- A ten-inch (254 mm) propeller for a load-carrying drone, turning anticlockwise seen from above.
- Three blades; 127 mm (five inch) pitch.
- Datum: the motor's seat, a flat face 13 mm across; z up.
- Shaft: 4.96 mm up to about z = 7; M5 thread from z = 8.5 to 18. A locknut 6.4 mm high with a 10.6 mm flange clamps the hub.
- Duty: 14.7 N at 10,200 rpm in a laden hover; 36 N and 0.58 N m at about 16,000 rpm for seconds.
- It must run smoothly, and meets grass and grit.
- 2,000 a year.

Twisted blades with thin edges would be slow to mill, so I mould them, in nylon with 30 % glass for stiffness. The bore is reamed to 5 mm after moulding, because it centres the propeller on the 4.96 mm shaft.

The hub is 9.5 mm high. That puts the nut above the start of the thread and leaves 18 − 9.5 = 8.5 mm for its 6.4 mm. A solid hub 19 mm across would sink and warp as it cools. Six pockets from below bring its walls to about 2 mm, and its outside is drafted 1 degree both ways from the waist.

Over its outer half each blade flattens to hold the pitch: at 80 mm radius it rises 4.1 mm over a 16.3 mm chord, or 2π × 80 × 4.1 / 16.3 = 126 mm a turn. Thickness falls from 4 mm at the hub to 0.9 mm at the tip, as the bending does. The root swells into the hub to avoid a sharp corner.

The part in CadQuery (millimetres):

```python
"""Propeller CCW."""

import math
import cadquery as cq

BLADES, HUB_D, HUB_H, HUB_DRAFT, PROP_BORE = 3, 19, 9.5, 1, 5
HUB_POCKETS, HUB_POCKET_D, HUB_POCKET_R, HUB_POCKET_DEPTH = 6, 3.6, 5.9, 7
EDGE_LAND, CAMBER = 0.5, 0.03
BLADE = [(5, 6, -6, 4.8, 6, 4), (12, 7.6, -8, 4.8, 7.2, 4), (20, 9.6, -10.4, 4.9, 7.6, 3.8), (28, 10.9, -11.6, 5.1, 7.8, 3.5), (37, 11.4, -11.7, 5.4, 7.7, 3.2), (50, 11, -10.8, 6, 7, 2.8),
         (65, 9.7, -9.4, 6.7, 5.6, 2.4), (80, 8.3, -8, 7.4, 4.1, 2), (95, 6.9, -6.6, 8, 2.9, 1.7), (108, 5.7, -5.4, 8.5, 2.1, 1.4), (117, 4.9, -4.6, 8.9, 1.7, 1.25),
         (122, 4.2, -4.2, 9.1, 1.4, 1.15), (125, 3, -3.9, 9.1, 1.1, 1.05), (127, 0.2, -3.7, 9, 0.6, 0.9)]
ROOT_BLEND = [(9.2, 1.5), (9.8, 0.55), (10.5, 0.12), (11.4, -0.15)]  # radius, and how much the blade swells there
BLEND_END = (13, 6.5, -5, 5.2, 5.2, 2.5)  # a section buried in the blade


def blade_line(station, side):
    """Points from the leading to the trailing edge: side 1 is the blade's back, -1 its face, 0 the mean line."""
    r, lead, trail, middle, rise, thick = station
    points = []
    for s in (0, 0.04, 0.12, 0.25, 0.42, 0.6, 0.8, 1):
        half = EDGE_LAND / 2 + (thick - EDGE_LAND) / 2 * 2.6 * math.sqrt(s) * (1 - s)
        mean = middle + rise * (0.5 - s) + 4 * CAMBER * (lead - trail) * s * (1 - s)
        points.append(cq.Vector(r, lead + (trail - lead) * s, mean + side * half))
    return points


def even_spline(points):
    return cq.Edge.makeSpline(points, parameters=list(range(len(points))))


def blade_curve(station, side):
    return even_spline(blade_line(station, side))


def aerofoil(back, face):
    return cq.Wire.assembleEdges([
        back,
        cq.Edge.makeLine(back.endPoint(), face.endPoint()),
        face,
        cq.Edge.makeLine(face.startPoint(), back.startPoint()),
    ])


def blade_section(station):
    return aerofoil(blade_curve(station, 1), blade_curve(station, -1))


def blend_section(radius, swell):
    """The blade's section where it crosses a radius near the hub, thickened by swell on back and face, and less toward its edges."""
    inner, outer = BLADE[:2]
    curves = []
    for side in (1, -1):
        points = []
        for point, far, share in zip(blade_line(inner, side)[1:], blade_line(outer, side)[1:], (0.2, 1, 1, 1, 1, 0.1)):
            way = (far - point) * (1 / (outer[0] - inner[0]))
            for step in range(4):  # along the blade's surface to the radius
                point = point + way * (radius - math.hypot(point.x, point.y))
            points.append(cq.Vector(point.x, point.y, min(max(point.z + side * min(swell, share * swell), 0.5), HUB_H - 0.45)))
        curves.append(even_spline(points))
    return aerofoil(*curves)


def make_propeller():
    """Turns anticlockwise seen from above. The hub is drafted both ways from its waist and cored from below."""
    r, draft = HUB_D / 2, HUB_H / 2 * math.tan(math.radians(HUB_DRAFT))
    blade = cq.Solid.makeLoft([blade_section(station) for station in BLADE])
    ends = [blade_section(station) for station in (BLADE[0], BLEND_END)]
    blend = cq.Solid.makeLoft([ends[0], *[blend_section(*ring) for ring in ROOT_BLEND], ends[1]], True)

    propeller = (
        cq.Workplane("XZ")
        .polyline([(0, 0), (r - draft, 0), (r, HUB_H / 2), (r - draft, HUB_H), (0, HUB_H)])
        .close()
        .revolve(360, (0, 0, 0), (0, 1, 0))
        .faces("<Z or >Z")
        .edges()
        .fillet(0.4)
    )
    for piece in (blade, blend):
        turned = [piece.moved(cq.Location((0, 0, 0), (0, 0, 1), 360 / BLADES * k)) for k in range(BLADES)]
        propeller = propeller.union(cq.Workplane("XY").newObject(turned))

    pocket = cq.Solid.makeCone(HUB_POCKET_D / 2, HUB_POCKET_D / 2 - 0.15, HUB_POCKET_DEPTH)
    pockets = (
        cq.Workplane("XY")
        .polarArray(HUB_POCKET_R, 30, 360, HUB_POCKETS)
        .eachpoint(lambda loc: pocket.moved(loc))
    )
    bore = cq.Workplane("XY").circle(PROP_BORE / 2).extrude(HUB_H)
    return propeller.cut(pockets).cut(bore)


result = make_propeller()
```
